A star camera must look out of the satellite's side, tilted 15 degrees upward from square to the wall it stands on. Design its mount; two a year.

The datum is a point on the wall, with y up and heights measured outward.
- Wall: M5 threads at x = ±42, y = ±18.
- Camera: a 50 x 50 x 35 mm box, 0.26 kg. A lens barrel 26 mm across stands 18 mm out of its front face, with M3 threads on a 40 mm square around it. Its cable leaves from the lower side.
- Light baffle: a tube 48 mm across and 56 mm long, starting 6 mm ahead of the camera's front face, on the lens axis.
- Hood: a sheet box whose floor lies at height 56 mm, with M3 screws at x = ±31, y = ±20.

Launch gives 11 g. What matters is that camera and wall keep their angle to each other.

The load is small: camera and baffle, under 0.5 kg, pull about 50 N at 11 g. Angle is the real demand, so everything that sets it is cut in one 6061 block, with no joint between wall and camera.

The shape is a bridge, 56 mm deep and 56 mm high. Two 6 mm legs stand 56 mm apart on feet that spread to 100 mm. The camera hangs under the roof, whose lower face is tilted 15 degrees. That face is 42 mm up at the lens axis, so the camera's rear corner clears the wall by 1.7 mm. The bridge is open above and below, and the cable leaves freely.

The roof's top stays parallel to the wall and carries the hood, whose screws go into the legs.

The 27 mm lens port, the 48.06 mm baffle seat and the camera's screw seats are all square to the tilted face. They are cut in one set-up on an angle plate, so baffle and lens share an axis.

The model, in build123d:

```python
"""Tracker bracket."""

from collections import namedtuple
from build123d import *

BOND = 0.03
HOOD_FIX = [(x, y) for x in (-31, 31) for y in (-20, 20)]
BRIDGE_L, BRIDGE_W, BRIDGE_H, BRIDGE_SPAN, BRIDGE_T = 100, 56, 56, 56, 6
BRIDGE_FIX = [(x, y) for x in (-42, 42) for y in (-18, 18)]
HEAD_FIX = [(x, y) for x in (-20, 20) for y in (-20, 20)]
TRACKER_CANT, HEAD_AT, HEAD_SCREW_Z, BAFFLE_Z = 15, (0, -4, 42), 4, 6
BAFFLE_R = 24
UP = (Align.CENTER, Align.CENTER, Align.MIN)
Z = Vector(0, 0, 1)
PITCH = {2.5: 0.45, 3: 0.5, 4: 0.7, 5: 0.8, 6: 1, 10: 1}
CLEARANCE = {2.5: 2.9, 3: 3.4, 4: 4.5, 5: 5.5, 6: 6.6}
Bore = namedtuple("Bore", "at along d depth thread thread_depth sink through reamed", defaults=[False])


def level(points, z):
    return [(x, y, z) for x, y in points]


def drilled(points, along, d, depth, sink=0):
    """Plain holes through a wall of that depth."""
    return [Bore(Vector(p), along, d, depth, 0, 0, sink, True) for p in points]


def tapped(points, along, m, depth, drill=None):
    """Threads through a wall of that depth, or blind in a hole that is drilled deeper."""
    return [Bore(Vector(p), along, m - PITCH[m], drill or depth, m, depth, 0, drill is None) for p in points]


def cut(bores):
    """Takes the holes out of the part that is being built."""
    tools = []
    for b in bores:
        mouth = Plane(b.at, z_dir=b.along)
        if b.depth > b.thread_depth:
            tools.append(Solid.make_cylinder(b.d / 2, b.depth, mouth))
        if b.thread:
            tools.append(Solid.make_cylinder(b.thread / 2, b.thread_depth, mouth))
        if b.sink:
            tools.append(Solid.make_cone(b.sink / 2, b.d / 2, (b.sink - b.d) / 2, mouth))
    add(tools, mode=Mode.SUBTRACT)


def outline(u0, u1, v0, v1, holes=(), windows=(), corner=0, notches=()):
    """A rectangle less notches (u0, u1, v0, v1), windows (u, v, width, length, radius) and holes (u, v, diameter)."""
    with BuildSketch() as sketch:
        with Locations(((u0 + u1) / 2, (v0 + v1) / 2)):
            RectangleRounded(u1 - u0, v1 - v0, corner) if corner else Rectangle(u1 - u0, v1 - v0)
        for a, b, c, d in notches:
            with Locations(((a + b) / 2, (c + d) / 2)):
                Rectangle(b - a, d - c, mode=Mode.SUBTRACT)
        for u, v, w, l, r in windows:
            with Locations((u, v)):
                RectangleRounded(w, l, r, mode=Mode.SUBTRACT) if r else Rectangle(w, l, mode=Mode.SUBTRACT)
        for size in sorted({h[2] for h in holes}):
            with Locations([(u, v) for u, v, d in holes if d == size]):
                Circle(size / 2, mode=Mode.SUBTRACT)
    return sketch.sketch


def centred(w, l, **features):
    return outline(-w / 2, w / 2, -l / 2, l / 2, **features)


def disc(x, y, d):
    with BuildSketch() as sketch:
        with Locations((x, y)):
            Circle(d / 2)
    return sketch.sketch


HEAD = Pos(HEAD_AT) * Rot(-TRACKER_CANT, 0, 0)  # the face of the head on its bracket, whose y is up
BRIDGE_PORT, BRIDGE_SEAT_D, BRIDGE_ROOF = 27, 2 * (BAFFLE_R + BOND), 24
BRIDGE_BORES = drilled(level(BRIDGE_FIX, BRIDGE_T), -Z, CLEARANCE[5], BRIDGE_T) + tapped(level(HOOD_FIX, BRIDGE_H), -Z, 3, 7, drill=9)
HEAD_BORES = drilled([(HEAD * Pos(x, y, HEAD_SCREW_Z)).position for x, y in HEAD_FIX], -Plane(HEAD).z_dir, CLEARANCE[3], HEAD_SCREW_Z)


def head_room():
    return HEAD * centred(BRIDGE_SPAN, 2 * BRIDGE_W)


def bridge_seats():
    """Square to the head: the port for its lens, the baffle's seat and the seats of its screws, each with the height of its floor."""
    return [([disc(0, 0, BRIDGE_PORT)], 0), ([disc(0, 0, BRIDGE_SEAT_D)], BAFFLE_Z), ([disc(x, y, 6) for x, y in HEAD_FIX], HEAD_SCREW_Z)]


room, seats = head_room(), [HEAD * Pos(0, 0, floor) * shape for shapes, floor in bridge_seats() for shape in shapes]
with BuildPart() as bracket:
    Box(BRIDGE_L, BRIDGE_W, BRIDGE_T, align=UP)
    Box(BRIDGE_SPAN + 2 * BRIDGE_T, BRIDGE_W, BRIDGE_H, align=UP)
    extrude(room, amount=-BRIDGE_H, mode=Mode.SUBTRACT)
    for shape in seats:
        extrude(shape, amount=BRIDGE_ROOF, mode=Mode.SUBTRACT)
    cut(BRIDGE_BORES + HEAD_BORES)

result = bracket.part
```
